Subject: joining two thyristor modules to one output terminal

In our 230 V transfer switch either of two modules feeds the same output pole. One conductor must connect both to the power board and carry 16 A continuously, at no more than 2.5 A/mm² along its run.

Datum: midway between the two module screws, on the terminals' top face; y toward the board, z up, mm. The module terminals are 7.8 square with M4 threads at x = ±22.5, y = 0. The board terminal is 10 square with an M4 thread at x = 0, y = 40. It is soldered, nominally level with the modules, but up to 0.35 higher or lower. The conductor warms more than the board does.

Input conductors 9 wide run along y at x = ±37.5 and may be live from the other source: stay at least 5 away. Gate screws with 9 mm washers sit at y = −12.7. The earthed cover is at z = 21.6.

Each switch uses two; that makes 4,000 a year.

Three screws, two on the modules and one on the board, suggest a tee. I cut it from 0.8 mm copper with a 9 mm stem: 16 / (9 × 0.8) = 2.2 A/mm². The head is 54 mm long, so it ends 6 mm from the input conductors on both sides.

The soldered terminal needs protection from heat movement. A flat stem held at both ends would push with 115,000 × 17·10⁻⁶ × 10 × 7.2 = 140 N for every 10 K it warms beyond the board. A hump 8 mm long and 7 mm high flexes instead. With the full 0.35 mm step in height, an estimated 7 N remains, still to be tested.

The module holes are 4.5 mm round. The board end has a slot 6.5 mm long, which gives an M4 screw 1.25 mm either way along the stem. The hump's first bend starts at y = 6.5, clear of the 1.5 mm radii where stem meets head.

Laser cutting avoids a blanking tool at 4,000 a year. After bending, the link is tumbled to remove burrs and tinned to keep its contact faces from oxidising.

The model, in FreeCAD:

```python
"""Output link. A tee that joins one pole of both sources and leads it back to the power board."""

import math

import FreeCAD as App
import Part
from FreeCAD import Vector

M4_CLEAR = 4.5
BEND_R = 1
MODULE_GRID = (15, 12.7)
MODULE_PITCH = 60
LINK_W, LINK_T, LINK_R, LINK_L = 9, 0.8, 1.5, 40  # the length lies between the screws
LINK_HEAD, LINK_TAIL, LINK_SLOT = 4.5, 6, 6.5  # past the module's screw, which leaves 6 between the sources; past the board's
HUMP_AT, HUMP_W, HUMP_H = 7.5, 8, 7  # gives with the step between module and board, and with heat
OUTPUT_LINK_SCREWS = [side * (MODULE_PITCH - MODULE_GRID[0]) / 2 for side in (-1, 1)]


def rounded(points, radii):
    """A face with square corners, each rounded to its own radius."""
    edges = []
    following = points[1:] + points[:1]
    for before, p, after, r, next_r in zip(points[-1:] + points[:-1], points, following, radii, radii[1:] + radii[:1]):
        a, b = (before - p).normalize(), (after - p).normalize()
        if r:
            middle = p + (a + b) * (r * (1 - math.sqrt(0.5)))
            edges.append(Part.Arc(p + a * r, middle, p + b * r).toShape())
        edges.append(Part.LineSegment(p + b * r, after - b * next_r).toShape())
    return Part.Face(Part.Wire(edges))


def folded(middle_line, thickness, radius=BEND_R):
    """The section of a sheet that is bent square at each corner of its middle line."""
    points = [Vector(0, y, z) for y, z in middle_line]
    normals = [Vector(1, 0, 0).cross(b - a).normalize() * (thickness / 2) for a, b in zip(points, points[1:])]
    shifts = [normals[0], *(m + n for m, n in zip(normals, normals[1:])), normals[-1]]
    left, right = ([p + shift * side for p, shift in zip(points, shifts)] for side in (1, -1))
    left_radii, right_radii = [0], [0]
    for m, n in zip(normals, normals[1:]):
        inside_left = m.cross(n).x > 0
        left_radii.append(radius if inside_left else radius + thickness)
        right_radii.append(radius + thickness if inside_left else radius)
    left_radii.append(0)
    right_radii.append(0)
    return rounded(right + left[::-1], right_radii + left_radii[::-1])


def link_outline(screws, length=LINK_L):
    """A head over the modules' screws, which lie along x, and a stem back to a slot over the board's screw."""
    x_min, x_max = min(screws) - LINK_HEAD, max(screws) + LINK_HEAD
    stem, end = LINK_W / 2, length + LINK_TAIL
    corners = [
        Vector(x_min, -LINK_HEAD, 0),
        Vector(x_max, -LINK_HEAD, 0),
        Vector(x_max, LINK_HEAD, 0),
        Vector(stem, LINK_HEAD, 0),
        Vector(stem, end, 0),
        Vector(-stem, end, 0),
        Vector(-stem, LINK_HEAD, 0),
        Vector(x_min, LINK_HEAD, 0),
    ]
    outline = rounded(corners, [LINK_R] * len(corners))

    r = M4_CLEAR / 2
    holes = [Part.Face(Part.Wire(Part.makeCircle(r, Vector(x, 0, 0)))) for x in screws]

    near, far = length - LINK_SLOT / 2, length + LINK_SLOT / 2
    slot = Part.Wire([
        Part.LineSegment(Vector(r, near + r, 0), Vector(r, far - r, 0)).toShape(),
        Part.Arc(Vector(r, far - r, 0), Vector(0, far, 0), Vector(-r, far - r, 0)).toShape(),
        Part.LineSegment(Vector(-r, far - r, 0), Vector(-r, near + r, 0)).toShape(),
        Part.Arc(Vector(-r, near + r, 0), Vector(0, near, 0), Vector(r, near + r, 0)).toShape(),
    ])
    return outline.cut(holes + [Part.Face(slot)]).Faces[0]


screws = OUTPUT_LINK_SCREWS

low, high, front, rear = LINK_T / 2, HUMP_H - LINK_T / 2, HUMP_AT + LINK_T / 2, HUMP_AT + HUMP_W - LINK_T / 2
hump = [(LINK_HEAD, low), (front, low), (front, high), (rear, high), (rear, low), (LINK_L / 2, low)]

link = link_outline(screws).extrude(Vector(0, 0, LINK_T))
link = link.cut(Part.makeBox(LINK_W, HUMP_W + 2 * BEND_R, LINK_T, Vector(-LINK_W / 2, HUMP_AT - BEND_R, 0)))
strip = folded(hump, LINK_T).extrude(Vector(LINK_W, 0, 0)).translated(Vector(-LINK_W / 2, 0, 0))
link = link.fuse(strip).removeSplitter()

result = link
Part.show(result)
```
